This is the running surface of a mecanum roller. Nine rollers make up a wheel that must roll as a true 48 mm circle on hard floors, without bobbing as one roller hands over to the next.

The roller's axis passes 19.3 mm from the axle at its middle and lies at 45° to it; the next roller follows 40° on. Inside is a hard polypropylene core, 20.2 mm long, 4.8 across in the middle and tapering straight to 4.3 at its ends. The core's ends run against plastic faces 20.7 mm apart, and your piece must never rub on them.

It carries 3.6 N and, when the motor stalls, pushes with up to 3.3 N forwards and as much sideways. It should grip, and stay on its core for good. We need 180,000 a year.

Grip and a lasting hold on polypropylene point to black TPE, moulded straight over the core.

The wheel's radius fixes the middle: 24 - 19.3 = 4.7, so 9.4 mm across. The barrel falls in one arc to 7.2 mm at its ends. At the handover, 20° from the middle, its edge reaches 19.3 cos 20° + 6.93 sin 20° + 3.6 x 0.97 = 24.0 mm, so the next roller takes over at the same height.

The length is 19.6 mm. The core stands out 0.3 mm at each end and meets the side faces first, so the tread stays clear even when the roller has slid fully to one side.

The wall is 2.3 mm thick in the middle and 1.4 at the ends, which leaves enough rubber to grip where the barrel is thinnest.

The part in CadQuery (millimetres):

```python
"""Roller tread."""

import cadquery as cq

WHEEL_D = 48
ROLLER_ORBIT = 19.3  # roller axes from the axle
ROLLER_D = WHEEL_D - 2 * ROLLER_ORBIT
TREAD_L = 19.6
TREAD_END_D = 7.2  # the barrel that keeps the wheel's outline round
CORE_L = 20.2  # its ends stand proud of the tread as thrust faces
CORE_D = 4.8
CORE_END_D = 4.3


core = (
    cq.Workplane("XZ")
    .polyline([
        (0, -CORE_L / 2),
        (CORE_END_D / 2, -CORE_L / 2),
        (CORE_D / 2, 0),
        (CORE_END_D / 2, CORE_L / 2),
        (0, CORE_L / 2),
    ])
    .close()
    .revolve(360, (0, 0), (0, 1))
)

tread = (
    cq.Workplane("XZ")
    .moveTo(TREAD_END_D / 2, -TREAD_L / 2)
    .threePointArc((ROLLER_D / 2, 0), (TREAD_END_D / 2, TREAD_L / 2))
    .lineTo(0, TREAD_L / 2)
    .lineTo(0, -TREAD_L / 2)
    .close()
    .revolve(360, (0, 0), (0, 1))
    .cut(core)
)

result = tread
```
